A servo motor hangs on its machine by this end piece, which also carries the front bearing. z runs rearward from the machine's face; x and y start at the shaft's axis.

- Machine: 80 mm square flange, pilot 70 h7 and 3 high, four M6 screws on a 90 circle at 45°.
- Motor tube: starts at z 12, bore 75. Outside 80 across flats, the flats 52 wide on top and 43.5 at the sides; corner channels slope 27° to an R5 valley.
- In the tube's end: M4 threads at (±21.2, ±35.2), and a 2 mm dowel at (37.6, -14.5), 3 proud.
- Bearing: 42 x 12 at z 2 to 14, free to slide. A 41 x 34 spring washer ahead of it fills z 0 to 2 and pushes with 195 N.
- Shaft: 20 across, 19 ahead of z -1.
- Windings start at z 15.5.
- Load: 600 N across the bearing.
- Joint to the tube: IP55.
- 30,000 a year.

The shape is full of pockets and the fits are few, so I die-cast it in A380 and turn only pilot, joint faces, spigot, bearing seat and the bore round the shaft.

The flange plate is 8 mm thick, and the die parts at its back. The bearing sits in a hub with a 3.5 mm wall, joined to the outer ring by a 3 mm web. Pockets on both sides of the web keep the sections even, and six ribs stiffen the front one.

The seat is bored 42.01, so the bearing can slide, and is open to the rear. A 2.5 mm lip in front carries the spring washer; its 21 mm bore leaves 0.5 mm round the shaft. A 74.94 mm spigot, 3 long, centres the tube. The joint faces meet metal to metal with no gasket, so IP55 rests on anaerobic sealant, spread on them before the screws go in.

M4 heads sit in counterbores 7 deep, 3 mm below the mounting face. The dowel's hole is 2.2 mm, since it only clocks the bracket. Screw holes are cored undersize as leads for the drills.

The model, in CadQuery:

```python
"""Front bracket."""

import math
import cadquery as cq

FLANGE, FLANGE_T, FLANGE_R = 80, 8, 6
PILOT_D, PILOT_H = 70, 3  # 70 h7 pilot of the 80 mm servo flange
MOUNT_PCD, MOUNT_D = 90, 6.6  # PCD 90, four holes for M6
TOP_FLAT, SIDE_FLAT, CHANNEL_SLOPE, VALLEY_R, EDGE_R = 52, 43.5, 27, 5, 0.6  # the channels clear the heads of M6 cap screws
FRAME_Z = 12
LEAD_IN = 0.5
SPIGOT_PLAY = 0.06
STOCK = 0.5
CAST_DRAFT = 1.5
FRONT_BEARING = (20, 27, 42, 12)
SEAT_PRESS = 0.01
FRONT_SPIGOT_D = 75
FRONT_SPIGOT_L = 3
FRONT_HUB_R, POCKET_R, PILOT_BORE_R, WEB_Z, LIP_T, LIP_BORE = 24.5, 34.5, 31.5, (3.5, 6.5), 2.5, 21
FRONT_RIBS, RIB_T, CORE_OUT_D, CORE_OUT_Z = 6, 2.5, 4.4, 2.5
BRACKET_SCREW_AT = (21.2, 35.2)
FRONT_SINK_D = 7.4
FRONT_SINK = 7
DOWEL_AT = (37.6, -14.5)
DOWEL_PROUD = 3
DOWEL_HOLE = 2.2
M4_CLEAR = 4.5
COVER_SCREW_AT = (36, 18.5)


def polar(r, angle):
    return r * math.cos(math.radians(angle)), r * math.sin(math.radians(angle))


def four(x, y):
    return [(x, y), (-x, y), (-x, -y), (x, -y)]


def outline(corners):
    """A closed outline through corners (x, y), or (x, y, radius) where it is rounded."""
    sketch = cq.Sketch().polygon([c[:2] for c in corners + corners[:1]])
    for x, y, radius in (c for c in corners if len(c) == 3):
        sketch = sketch.reset().vertices(cq.selectors.NearestToPointSelector((x, y, 0))).fillet(radius)
    return sketch.reset()


def section(corners):
    """Half a section (r, z), for revolving about z."""
    return cq.Workplane("XZ").placeSketch(outline(corners))


def pins(places, d, z0, z1, angle):
    """Round bosses or cored holes: d across at z0, narrowing toward z1 by the angle (widening, if it is negative)."""
    end = d / 2 - abs(z1 - z0) * math.tan(math.radians(angle))
    return cq.Compound.makeCompound(
        [cq.Solid.makeCone(d / 2, end, abs(z1 - z0), cq.Vector(x, y, z0), cq.Vector(0, 0, z1 - z0)) for x, y in places]
    )


def body_corners():
    """The body's section: four flats, and four channels that clear the mounting bolts."""
    half, top, side = FLANGE / 2, TOP_FLAT / 2, SIDE_FLAT / 2
    valley = side + (half - top) * math.tan(math.radians(CHANNEL_SLOPE))
    quarter = [(half, side, EDGE_R), (top, valley, VALLEY_R), (top, half, EDGE_R)]
    upper = quarter + [(-x, y, r) for x, y, r in reversed(quarter)]
    return upper + [(-x, -y, r) for x, y, r in upper]


MOUNT_HOLES = [polar(MOUNT_PCD / 2, 45 + 90 * k) for k in range(4)]
BRACKET_SCREWS, COVER_SCREWS = four(*BRACKET_SCREW_AT), four(*COVER_SCREW_AT)


def front_bracket_casting():
    """As it leaves the die, which parts at the back of the flange plate. z = 0 is the mounting face."""
    end, bore = FRAME_Z + FRONT_SPIGOT_L, FRONT_BEARING[2] / 2
    flange = (
        cq.Workplane("back", origin=(0, 0, FLANGE_T))
        .placeSketch(cq.Sketch().rect(FLANGE, FLANGE).vertices().fillet(FLANGE_R).reset())
        .extrude(FLANGE_T + STOCK, taper=CAST_DRAFT)
    )
    body = (
        cq.Workplane("XY", origin=(0, 0, FLANGE_T))
        .placeSketch(outline(body_corners()))
        .extrude(FRAME_Z - FLANGE_T + STOCK, taper=CAST_DRAFT)
    )
    pilot, spigot = PILOT_D / 2 + STOCK, FRONT_SPIGOT_D / 2 + STOCK
    core = section([(0, -PILOT_H), (pilot - 0.1, -PILOT_H), (pilot, 0), (spigot, FRAME_Z), (spigot - 0.15, end), (0, end)]).revolve()
    casting = flange.union(body).union(core)

    # Ribbed pocket between pilot and hub
    pocket = section([(0, -PILOT_H), (PILOT_BORE_R + 0.3, -PILOT_H), (PILOT_BORE_R - 0.1, WEB_Z[0], 1.2), (FRONT_HUB_R + 0.2, WEB_Z[0], 1.2),
                      (FRONT_HUB_R - 0.2, -LIP_T, 1), (0, -LIP_T)]).revolve()
    ribs = (
        cq.Workplane("back", origin=(0, 0, WEB_Z[0] + 0.5))
        .polarArray((FRONT_HUB_R + PILOT_BORE_R) / 2, 0, 360, FRONT_RIBS)
        .rect(PILOT_BORE_R - FRONT_HUB_R + 3.5, RIB_T + 0.5)
        .extrude(WEB_Z[0] + 1.5, taper=4)
    )
    casting = casting.cut(pocket).union(ribs)

    # Rear pocket and cored bearing seat
    rear = section([(FRONT_HUB_R - 0.2, end), (FRONT_HUB_R + 0.3, WEB_Z[1], 1.5), (POCKET_R - 0.3, WEB_Z[1], 1.5), (POCKET_R + 0.2, end)]).revolve()
    seat = section([(0, -LIP_T), (LIP_BORE / 2 - 0.6, -LIP_T), (LIP_BORE / 2 - 0.3, STOCK), (bore - 0.95, STOCK, 1), (bore - 0.25, end), (0, end)]).revolve()
    casting = casting.cut(rear).cut(seat)
    casting = casting.cut(pins(COVER_SCREWS, CORE_OUT_D, FRAME_Z + STOCK, CORE_OUT_Z, 3))  # the side lobes are cored out

    # Cored leads for the drills
    return (
        casting.cut(pins(MOUNT_HOLES, MOUNT_D - STOCK, -STOCK, FLANGE_T, 3.5))
        .cut(pins(BRACKET_SCREWS, FRONT_SINK_D - STOCK, -STOCK, FRONT_SINK - STOCK, 3.8))
        .cut(pins(BRACKET_SCREWS, M4_CLEAR - STOCK, FRAME_Z + STOCK, FRONT_SINK - STOCK, 4))
    )


end, bore, pilot, spigot = FRAME_Z + FRONT_SPIGOT_L, (FRONT_BEARING[2] + SEAT_PRESS) / 2, PILOT_D / 2, (FRONT_SPIGOT_D - SPIGOT_PLAY) / 2
bracket = (
    front_bracket_casting()
    .cut(section([(FLANGE, 0), (pilot, 0), (pilot, LEAD_IN - PILOT_H), (pilot - LEAD_IN, -PILOT_H), (FLANGE, -PILOT_H)]).revolve())
    .cut(section([(FLANGE, FRAME_Z), (spigot, FRAME_Z), (spigot, end - LEAD_IN), (spigot - LEAD_IN, end), (FLANGE, end)]).revolve())
    .cut(section([(0, -PILOT_H), (LIP_BORE / 2, -PILOT_H), (LIP_BORE / 2, 0), (bore, 0), (bore, end - LEAD_IN), (bore + LEAD_IN, end), (0, end)]).revolve())
)
bracket = (
    bracket.copyWorkplane(cq.Workplane("back"))
    .pushPoints(MOUNT_HOLES)
    .hole(MOUNT_D)
    .pushPoints(BRACKET_SCREWS)
    .cboreHole(M4_CLEAR, FRONT_SINK_D, FRONT_SINK)
)
bracket = (
    bracket.copyWorkplane(cq.Workplane("XY", origin=(0, 0, FRAME_Z)))
    .pushPoints([DOWEL_AT])
    .hole(DOWEL_HOLE, DOWEL_PROUD + 0.5)
)

result = bracket
```
